- Carries a motor's power receptacle, pointing up, and houses its leads.
- Datum: the rear bracket's flat top (z = 0), under the receptacle's axis; x runs to the rear.
- The bracket's top spans x = -6 to 25 and is 84 mm wide. The motor's frame continues level in front, and the box must not bear on it.
- Lead window in the bracket: 14 x 22 mm, centred at x = 9.
- M5 threads at x = 0 and 19.5, 35 mm to each side.
- Receptacle: 41.3 mm square flange, M3 screws on a 31.75 mm square; its back is 31.8 mm across and 7 deep, with solder cups 13 mm below the flange.
- Four leads, 2.6 mm thick, need loops of 7.8 mm radius or more, long enough to lift the receptacle 35 mm.
- The flange seats no higher than z = 45.
- Coolant splash, IP67. It bears only plug and cable.
- 12,000 a year.

A drafted box with feet and bosses suits die casting in A380. Only the two joint faces, their seats and the screw holes are machined.

The body is 44 mm square and 31 mm high. That puts the solder cups 14 mm above the 4 mm floor, with a 36 mm square room round them for the lead loops. In front of the bracket the underside is raised 0.5 mm, so the box bears on the bracket alone.

Feet 7.5 mm high spread to 82 mm for the M5 screws, which stay outside the body where a key reaches them. Bosses in the room's corners take the M3 threads, which end 8 mm below the top face; the gasket seat leaves 6.4 mm of thread. Pins core those corners from below, but only up to z = 11.4. Above them the bosses are cast solid, about 9 mm thick beside 4 mm walls, and can hold shrinkage pores where the M3 holes are drilled. Pores that join a hole to the room would let coolant past the gasket, so the first castings must be cut open there. If such pores show, the castings need sealing by impregnation.

Both faces have a gasket seat 1.6 mm deep. A 2 mm gasket is squeezed by 20%, and the screws then clamp metal on metal.

The part in FreeCAD (millimetres):

```python
"""Connector box."""

import FreeCAD as App
import Part
from FreeCAD import Vector
from math import hypot, radians, tan

PITCH = {2: 0.4, 2.5: 0.45, 3: 0.5, 4: 0.7, 5: 0.8, 8: 1.25}
TAP_DRILL = {2: 1.6, 2.5: 2.05, 3: 2.5, 4: 3.3, 5: 4.2, 8: 6.8}
CLEAR = {2.5: 2.9, 3: 3.4, 4: 4.5, 5: 5.5, 8: 9}
DRILL_POINT = 140
STOCK = 0.6  # on the faces of a die casting that are machined
WINDOW_AT, WINDOW_L, WINDOW_W, WINDOW_R = 108, 14, 22, 4  # the leads' way up
BOX_AT, BOX, BOX_H, BOX_DRAFT, BOX_R = 99, 44, 31, 1.2, 2.5
FOOT_FROM, FOOT_TO, FOOT_SPAN, FOOT_H = -4.5, 24.5, 82, 7.5
BOX_SCREWS = [(x, y) for x in (0, 19.5) for y in (-35, 35)]
BOX_ROOM, BOX_BOSS, BOX_FLOOR, BOX_LIFT, BOX_CORES, BOX_CORE_D, BOX_CORE_L = 36, 5, 4, 0.5, 35.5, 4, 12
GASKET_FITTED = 1.6
GASKET_WEB = 3.5
POWER_GASKET = 39.5
POWER_FLANGE_R = 4
POWER_HOLES = 31.75


def corners(side):
    """Four places on a square."""
    return [(x * side / 2, y * side / 2) for x, y in ((1, 1), (-1, 1), (-1, -1), (1, -1))]


def lean(height, angle):
    return height * tan(radians(angle))


def rounded_rectangle(length, width, r, at=(0, 0)):
    """The (x, y, radius) corners of a rectangle about a place."""
    return [(at[0] + x * length / 2, at[1] + y * width / 2, r) for x, y in ((1, 1), (-1, 1), (-1, -1), (1, -1))]


def outline(points, z, inset=0):
    """A closed wire through anticlockwise (x, y, radius) corners, moved inwards by inset."""
    ends = []
    for i, (x, y, r) in enumerate(points):
        before, after = points[i - 1], points[(i + 1) % len(points)]
        u = Vector(x - before[0], y - before[1], 0).normalize()
        v = Vector(after[0] - x, after[1] - y, 0).normalize()
        nu, nv = Vector(-u.y, u.x, 0), Vector(-v.y, v.x, 0)
        turn = u.x * v.y - u.y * v.x
        side = 1 if turn > 0 else -1
        corner = Vector(x, y, z) + (nu + nv) * (inset / (1 + u.dot(v)))
        if r == 0:
            ends.append((corner, None, corner))
            continue
        r -= side * inset
        t = r * abs(turn) / (1 + u.dot(v))
        start, end = corner - u * t, corner + v * t
        centre = start + nu * (side * r)
        middle = centre + (corner - centre).normalize() * r
        ends.append((start, middle, end))
    edges = []
    for i, (start, middle, end) in enumerate(ends):
        if middle is not None:
            edges.append(Part.Arc(start, middle, end).toShape())
        edges.append(Part.LineSegment(end, ends[(i + 1) % len(ends)][0]).toShape())
    return Part.Wire(edges)


def prism(points, z, height):
    return Part.Face(outline(points, z)).extrude(Vector(0, 0, height))


def drafted(points, z, height, draft):
    """A prism that narrows from z on, up or down."""
    return Part.makeLoft([outline(points, z), outline(points, z + height, lean(abs(height), draft))], True, True)


def drill_depth(size, thread):
    """To the end of the full diameter, under a thread of that depth."""
    return thread + 2 * PITCH[size]


def point_length(d):
    return lean(d / 2, 90 - DRILL_POINT / 2)


def tapped_hole(size, thread):
    """A blind tapped hole that runs down from z = 0."""
    core, depth = TAP_DRILL[size], drill_depth(size, thread)
    point = point_length(core)
    hole = Part.makeCylinder(size / 2, thread, Vector(0, 0, -thread))
    hole = hole.fuse(Part.makeCylinder(core / 2, depth, Vector(0, 0, -depth)))
    hole = hole.fuse(Part.makeCone(0, core / 2, point, Vector(0, 0, -depth - point)))
    return hole.removeSplitter()


def round_end(steel, z, r=0.6):
    """The steel that cores a casting out, with round edges at its end."""
    return steel.makeFillet(r, [e for e in steel.Edges if abs(e.CenterOfMass.z - z) < 0.01])


BOX_WINDOW = (WINDOW_AT - BOX_AT, 0)
BOX_GASKET = (WINDOW_L + 2 * GASKET_WEB + 2, WINDOW_W + 2 * GASKET_WEB + 2, WINDOW_R + 2)
POWER_THREAD_DEPTH = 8


def box_casting():
    """The connector box as it leaves the die. Its front stands clear over the frame."""
    top = BOX_H + STOCK
    box = drafted(rounded_rectangle(BOX, BOX, BOX_R), BOX_LIFT, top - BOX_LIFT, BOX_DRAFT)
    half = [(BOX / 2 - 1, BOX / 2 - 5), (FOOT_TO, BOX / 2), (FOOT_TO, FOOT_SPAN / 2), (FOOT_FROM, FOOT_SPAN / 2)]
    feet = [(x, y, 2 if abs(y) >= BOX / 2 else 0) for x, y in half + [(x, -y) for x, y in half[::-1]]]
    box = box.fuse(drafted(feet, BOX_LIFT, FOOT_H - BOX_LIFT, 1.6)).removeSplitter()
    box = box.fuse(drafted(feet, BOX_LIFT, -BOX_LIFT - STOCK, 3)).removeSplitter()
    # The room for the solder cups between four screw bosses, and the window under it
    wall, boss = BOX_ROOM / 2, BOX_ROOM / 2 - BOX_BOSS
    quarter = [(wall, boss, 1.5), (boss, boss, 3), (boss, wall, 1.5)]
    room = [(c * x - s * y, s * x + c * y, r) for c, s in ((1, 0), (0, 1), (-1, 0), (0, -1)) for x, y, r in quarter]
    box = box.cut(round_end(drafted(room, top, BOX_FLOOR - top, 1.8), BOX_FLOOR, 0.5))
    window = rounded_rectangle(WINDOW_L + 1, WINDOW_W + 1, WINDOW_R + 2, BOX_WINDOW)
    box = box.cut(drafted(window, -STOCK, BOX_FLOOR + STOCK, 4))
    for x, y in corners(BOX_CORES):  # cored corners
        pin = Part.makeCone(BOX_CORE_D / 2, BOX_CORE_D / 2 - lean(BOX_CORE_L, 2.8), BOX_CORE_L, Vector(x, y, -STOCK))
        box = box.cut(round_end(pin, BOX_CORE_L - STOCK))
    return box.removeSplitter()


def make_connector_box():
    box = box_casting()
    box = box.cut(Part.makeBox(2 * FOOT_SPAN, 2 * FOOT_SPAN, 2, Vector(-FOOT_SPAN, -FOOT_SPAN, -2)))
    box = box.cut(Part.makeBox(2 * BOX, 2 * BOX, 2, Vector(-BOX, -BOX, BOX_H)))
    box = box.cut(prism(rounded_rectangle(*BOX_GASKET, BOX_WINDOW), 0, GASKET_FITTED))
    flange = rounded_rectangle(POWER_GASKET, POWER_GASKET, POWER_FLANGE_R)
    box = box.cut(prism(flange, BOX_H - GASKET_FITTED, GASKET_FITTED))
    for x, y in BOX_SCREWS:
        box = box.cut(Part.makeCylinder(CLEAR[5] / 2, FOOT_H + 2, Vector(x, y, -1)))
    hole = tapped_hole(3, POWER_THREAD_DEPTH)
    for x, y in corners(POWER_HOLES):
        box = box.cut(hole.translated(Vector(x, y, BOX_H)))
    return box.removeSplitter()


result = make_connector_box()
Part.show(result)
```
